The pump unit of a pool robot swivels on its lid, under water, driven by nothing but 0.058 N m from its jet. This ring is the bearing between them, and the owner should be able to renew it.

Heights are from the lid's flat top. The lid has a collar with a bore of 50.3 mm at the top and 50.0 mm at its lower end, 10 mm down, and a 3.2 mm hole 30 mm from the axis to stop the ring turning. The pump unit's underside runs 2 mm above the lid at the neck and rises outward by 0.7°. Its 34 mm neck passes down through the ring; four lugs on the neck, each 28° wide and reaching a radius of 20.2 mm, must pass too. A locking plate turns 10.4 mm below the lid's top.

Suction of up to 4 kPa pulls the unit down. The jet's thrust pushes it sideways with 2.4 N. Lifting the robot pulls up with 100 N, at rest. Gritty, chlorinated water; 50,000 a year.

Friction has to stay well under 0.058 N m, so the running face is kept small. Only a flat land from the 34.5 mm bore out to 46 mm can carry; from there the flange falls away by 0.3 mm to its 66 mm rim. At 4 kPa the pull is 6.6 N, and the land's friction is at most 6.6 x 0.25 x 23 mm = 0.038 N m. The jet's thrust presses the neck against the bore, which adds 2.4 x 0.25 x 17 mm = 0.010 N m. Together that is 0.048 N m: the unit still turns at full suction, but with only 0.010 N m to spare. That is not well under, and grit can use it up. So the land must end at 42 mm instead of 46, still just outside the notches: the pull falls to 5.5 N and the land's friction to 5.5 x 0.25 x 21 mm = 0.029 N m. With the bore's 0.010 that makes 0.039 N m, and a third of the jet's torque is left over.

Acetal slides well in water without grease, and injection moulding gives the faces directly.

A skirt 10 mm long follows the taper of the collar with 0.1 mm of clearance all round, so the ring drops in by hand and lifts out again. Its lower end, with the collar's, meets the locking plate when the robot is lifted. A 3 mm peg under the flange enters the lid's hole.

Four notches, 31° wide and out to a radius of 20.6 mm, let the lugs through. They interrupt only the inner part of the land.

The part in CadQuery (millimetres):

```python
"""Glide ring. The swivel's replaceable bearing; the lugs pass through its notches. The lid's flat top lies at z = 163."""

import math
import cadquery as cq

COLLAR_TOP, COLLAR_FOOT, COLLAR_D = 163, 153, 50
RING_FOOT = 165
NECK_D = 34
LUG_ANGLE = 14
LUG_OUT = 3.2


def sin(degrees):
    return math.sin(math.radians(degrees))


def cos(degrees):
    return math.cos(math.radians(degrees))


def polar(r, degrees):
    return r * cos(degrees), r * sin(degrees)


def sector(plane, r0, r1, start, end):
    """An outline between two radii and two angles."""
    middle = (start + end) / 2
    return (
        plane.moveTo(*polar(r1, start))
        .threePointArc(polar(r1, middle), polar(r1, end))
        .lineTo(*polar(r0, end))
        .threePointArc(polar(r0, middle), polar(r0, start))
        .close()
    )


bore, out = NECK_D / 2 + 0.25, COLLAR_D / 2
ring = (
    cq.Workplane("XZ")
    .polyline([
        (bore, COLLAR_TOP - 1),
        (out - 2.4, COLLAR_TOP - 1),
        (out - 2.2, COLLAR_FOOT),
        (out - 0.1, COLLAR_FOOT),
        (out + 0.07, COLLAR_TOP),
        (out + 8, COLLAR_TOP),
        (out + 8, RING_FOOT - 0.3),
        (out - 2, RING_FOOT),
        (bore, RING_FOOT),
    ])
    .close()
    .revolve(360, (0, 0), (0, 1))
)

notch = sector(
    cq.Workplane("XY", origin=(0, 0, COLLAR_TOP - 2)),
    bore - 1, NECK_D / 2 + LUG_OUT + 0.4, -LUG_ANGLE - 1.5, LUG_ANGLE + 1.5,
).extrude(5)
for angle in (0, 90, 180, 270):
    ring = ring.cut(notch.rotate((0, 0, 0), (0, 0, 1), angle))

peg = cq.Workplane("XY", origin=(0, out + 5, COLLAR_TOP + 1)).circle(3 / 2).extrude(-3.5)

result = ring.union(peg)
```
